Two opposite tail flaps of an underwater vehicle turn as one. Each flap's shaft ends in an arm, and a bar joins the two arms past the middle of the hull. A link drives one of them. All four arms of a vehicle should be the same piece: 60 a year.

Datum: the shaft's axis.

- Shaft: titanium, 16 mm; an M6 screw enters it crosswise from the side away from the bar, and must take torque without play.
- Link pin: 10 mm, pressed in, 40 mm from the axis.
- Bar: titanium, end face 12 x 30 mm, centred 32 mm to one side and 11 mm back from the pin's side. It has two M6 threads 16 mm apart and may lie on either face of the arm.
- Link force: up to 830 N, reversing.
- Room along the shaft: 18 mm.
- Sea water. Plastic bushes cut the arm off from the hull's anodes.

Without protection from anodes the arm must resist the sea by itself, and it touches titanium on both sides. Titanium grade 2 does so and makes no corroding pair. The outline is laser cut from plate, then shaft bore and pin hole are reamed in a jig.

Strength doesn't set the thickness: at the pin's eye, 830 N on 12 x 12 mm is 6 MPa. The cross screw does. In a 12 mm plate its hole leaves 3 mm on each side. That hole is 6.05 mm, a close fit on the screw, which draws the shaft against the bore. A flat at 18 mm from the axis seats its head.

The two holes for the bar are countersunk from both faces, since either may lie outside. This leaves 5 mm between the cones and makes one piece do for all four places. The outline wraps the shaft, the pin and both screws in arcs of 19, 11 and 9 mm.

The part in build123d (millimetres):

```python
"""Yoke arm."""

import math
from collections import namedtuple
from build123d import *

FIN_SHAFT_D = 16
LEVER = 40
LEVER_THICK = 12
LEVER_END_R = 11
LEVER_HUB_R = 19
YOKE_OFFSET = (-32, -11)
YOKE_SCREW_Y = 8
YOKE_END_R = 9
YOKE_FLAT, YOKE_SCREW_FIT = 18, 6.05
LINK_PIN_D = 10
CLEARANCE = {3: 3.4, 4: 4.5, 5: 5.5, 6: 6.6, 8: 9, 10: 11, 16: 17.5}
SUNK_HEAD = 2.24
DOWN = (Align.CENTER, Align.CENTER, Align.MAX)
FLIP = Rot(180, 0, 0)
AFT = Rot(0, 90, 0)


def sin(degrees):
    return math.sin(math.radians(degrees))


def cos(degrees):
    return math.cos(math.radians(degrees))


Holes = namedtuple("Holes", "kind places d depth head head_depth pitch rise", defaults=(0, 0, 0, 0))
SINK_RISE = 3


def drilled(places, d, depth):
    return Holes("drill", places, d, depth)


def reamed(places, d, depth):
    return Holes("ream", places, d, depth)


def countersunk(places, size, depth):
    return Holes("sink", places, CLEARANCE[size], depth, size * SUNK_HEAD, rise=max(SINK_RISE, size / 2))


def cut_holes(holes):
    for h in holes:
        with Locations(*h.places):
            Cylinder(h.d / 2, h.depth, align=DOWN, mode=Mode.SUBTRACT)
            if h.kind == "tap":
                Cylinder((h.d - h.pitch) / 2, h.depth + 2 * h.pitch, align=DOWN, mode=Mode.SUBTRACT)
            if h.kind == "counterbore":
                Cylinder(h.head / 2, h.head_depth, align=DOWN, mode=Mode.SUBTRACT)
            if h.kind == "sink":
                with Locations((0, 0, h.rise)):
                    Cone(h.d / 2 - 0.5, h.head / 2 + h.rise, (h.head - h.d) / 2 + h.rise + 0.5, align=DOWN, mode=Mode.SUBTRACT)


def belted(circles):
    """The outline that a belt takes round circles (x, y, radius), given anticlockwise."""
    runs = []
    for (xa, ya, ra), (xb, yb, rb) in zip(circles, circles[1:] + circles[:1]):
        out = math.degrees(math.atan2(yb - ya, xb - xa) - math.acos((ra - rb) / math.hypot(xb - xa, yb - ya)))
        runs.append((out, (xa + ra * cos(out), ya + ra * sin(out)), (xb + rb * cos(out), yb + rb * sin(out))))
    with BuildSketch() as plate:
        with BuildLine():
            for (x, y, r), (before, _, _), (out, start, end) in zip(circles, runs[-1:] + runs, runs):
                CenterArc((x, y), r, before, (out - before) % 360)
                Line(start, end)
        make_face()
    return plate.sketch


LEVER_CIRCLES = [(0, 0, LEVER_HUB_R), (0, LEVER, LEVER_END_R)]
YOKE_SCREWS = [(YOKE_OFFSET[0], YOKE_OFFSET[1] + side * YOKE_SCREW_Y) for side in (1, -1)]
LEVER_EYE = reamed([Pos(0, LEVER, LEVER_THICK)], LINK_PIN_D, LEVER_THICK)
YOKE_CROSS_SCREW = Pos(YOKE_FLAT, 0, LEVER_THICK / 2) * AFT  # a close fit in the arm; it draws the fin shaft against the bore
YOKE_ARM_HOLES = [
    LEVER_EYE,
    reamed([Pos(0, 0, LEVER_THICK)], FIN_SHAFT_D, LEVER_THICK),
    countersunk([Pos(x, y) * face for x, y in YOKE_SCREWS for face in (Pos(0, 0, LEVER_THICK), FLIP)], 6, LEVER_THICK),  # either face may be the outer one
    drilled([YOKE_CROSS_SCREW], YOKE_SCREW_FIT, YOKE_FLAT - FIN_SHAFT_D / 2 + 2),
]


def yoke_arm_outline():
    with BuildSketch() as arm:
        add(belted(LEVER_CIRCLES + [(x, y, YOKE_END_R) for x, y in YOKE_SCREWS]))
        split(bisect_by=Plane.YZ.offset(YOKE_FLAT), keep=Keep.BOTTOM)
    return arm.sketch


with BuildPart() as arm:
    extrude(yoke_arm_outline(), LEVER_THICK, dir=(0, 0, 1))
    cut_holes(YOKE_ARM_HOLES)

result = arm.part
```
